Design the support under the top run of a short belt conveyor. One conveyor carries board blanks, another carries trim.

- Two per line, 60 a year.
- Datum: the drive drum's axis. The tail drum is 1,610 mm away; both drums are 100 mm in diameter.
- The belt is 300 mm wide and closed by a hinge lacing, and its inner face runs 50 mm above the datum. The support must not lift it.
- Side plates stand 165 mm either side of the centre.
- Two 50 mm wide cross tubes join the side plates, centred at 250 and 1,310 mm. Their height can be set to suit this part.
- Load: the belt and a few kilograms of board, sliding continuously.
- Dry room with paper dust.

A sliding bed suits such a light load, and saves a row of rollers with their bearings. It is a plain S235 plate, 1,470 x 300 x 3 mm, laser-cut and welded to both cross tubes before painting.

The plate is as wide as the belt, which leaves 15 mm to each side plate. It begins 70 mm from each drum's axis, so the belt is carried almost from drum to drum while the plate stays clear of their curve. Its top is set 0.1 mm under the belt's inner face, so the drums still lead the belt.

Between the tubes 1,010 mm are free. With fixed ends, the 3 mm plate sags about 1.3 mm under its own weight, which board can follow. The corners are rounded to 5 mm. It needs no folds and no holes. But square upper edges at its two ends, only 0.1 mm under the belt, would shave it and catch its lacing. So the upper edge is rounded to 2 mm before the plate is welded in. The rounding runs all round, since a belt as wide as the plate also strays over its long sides.

The part in CadQuery (millimetres):

```python
"""Cutting bed. The origin is the middle of its underside: 805 mm from the drive drum's axis toward the tail drum, and 46.9 mm above it."""

import cadquery as cq

NARROW_FACE = 320
BED_SHEET = 3
BED_EDGE = 2  # radius of the upper edge, so that it doesn't shave the belt or catch its lacing
CUTTING_BELT = (6450, 1610)


def plate(length, width, thickness):
    """A plate on z = 0 with its corners rounded."""
    return (
        cq.Workplane("XY")
        .box(length, width, thickness, centered=(True, True, False))
        .edges("|Z")
        .fillet(min(5, width / 5))
    )


result = (
    plate(CUTTING_BELT[1] - 140, NARROW_FACE - 20, BED_SHEET)
    .faces(">Z")
    .edges()
    .fillet(BED_EDGE)
)
```
